On top of a robot thumb's swing pin stands an M2.5 stud, and a nut on it must hold two disc springs (3.2 mm bore, 6 mm outside) at 115 N, set once with locking compound. The upper spring touches the nut with its inner edge, and the stud rises 2.1 mm above that plane. Cables 0.9 mm thick move past, 4 mm from the stud's axis and about 3 mm above the same plane, so nothing there may cut them; a technician must still be able to turn the nut with a spanner. 500 a year.

The moving cables decide the shape. Their inner side comes within 3.6 mm of the axis, so a common M2.5 hexagon with its corners is a poor neighbour. I turn a round nut of 5.4 mm diameter, which leaves about 0.9 mm, and round its top edge by 2 mm.

Two flats, 4.5 mm apart, take the spanner. They run the nut's whole height: flats on the upper 2.8 mm alone would end in ledges 1.8 mm above the springs, at the cables' height, whose sharp corners could cut a cable that strays against them. The flats' own edges pass that height too, so I round them by 0.2 mm. Between the flats the nut's foot still reaches 0.65 mm past the springs' bore on each side, so the upper spring keeps its whole seat.

The thread is blind and 2.7 mm deep. The stud enters 2.1 mm, so it never reaches the bottom before the springs are set, and its end stays covered. The height of 4.6 mm leaves about 0.6 mm of metal over the drill's point.

303 stainless turns cleanly, needs no plating and easily carries 115 N. The nut is tapped and parted off, then domed and given its flats, whose edges are rounded last.

The part in FreeCAD (millimetres):

```python
"""Dome nut."""

import FreeCAD as App
import Part
from FreeCAD import Vector

PITCH = {1.6: 0.35, 2: 0.4, 2.5: 0.45, 3: 0.5, 4: 0.9, 8: 1, 10: 0.5}  # thread diameter: pitch
DOME_D, DOME_H, DOME_R, DOME_THREAD = 5.4, 4.6, 2, 2.7
DOME_FLATS, DOME_EDGE = 4.5, 0.2  # for a spanner; cables move past, so the flats have no ledge and their edges are rounded
STUD_D = 2.5


def tapped(d, depth):
    """A blind tapped hole, drilled two pitches deeper than its thread."""
    core, drilled = d - PITCH[d], depth + 2 * PITCH[d]
    thread = Part.makeCylinder(d / 2, depth)
    drill = Part.makeCylinder(core / 2, drilled)
    tip = Part.makeCone(core / 2, 0, 0.18 * core, Vector(0, 0, drilled))
    return thread.multiFuse([drill, tip])


nut = Part.makeCylinder(DOME_D / 2, DOME_H)
nut = nut.makeFillet(DOME_R, [e for e in nut.Edges if e.CenterOfMass.z > DOME_H - 0.01])
flats = Part.makeBox(2 * DOME_D, DOME_FLATS, DOME_H + 2, Vector(-DOME_D, -DOME_FLATS / 2, -1))
nut = nut.common(flats).removeSplitter()
nut = nut.makeFillet(DOME_EDGE, [e for e in nut.Edges if abs(abs(e.CenterOfMass.y) - DOME_FLATS / 2) < 0.01 and e.CenterOfMass.z > 0.01])  # all but the flats' feet
nut = nut.cut(tapped(STUD_D, DOME_THREAD))

result = nut
Part.show(result)
```
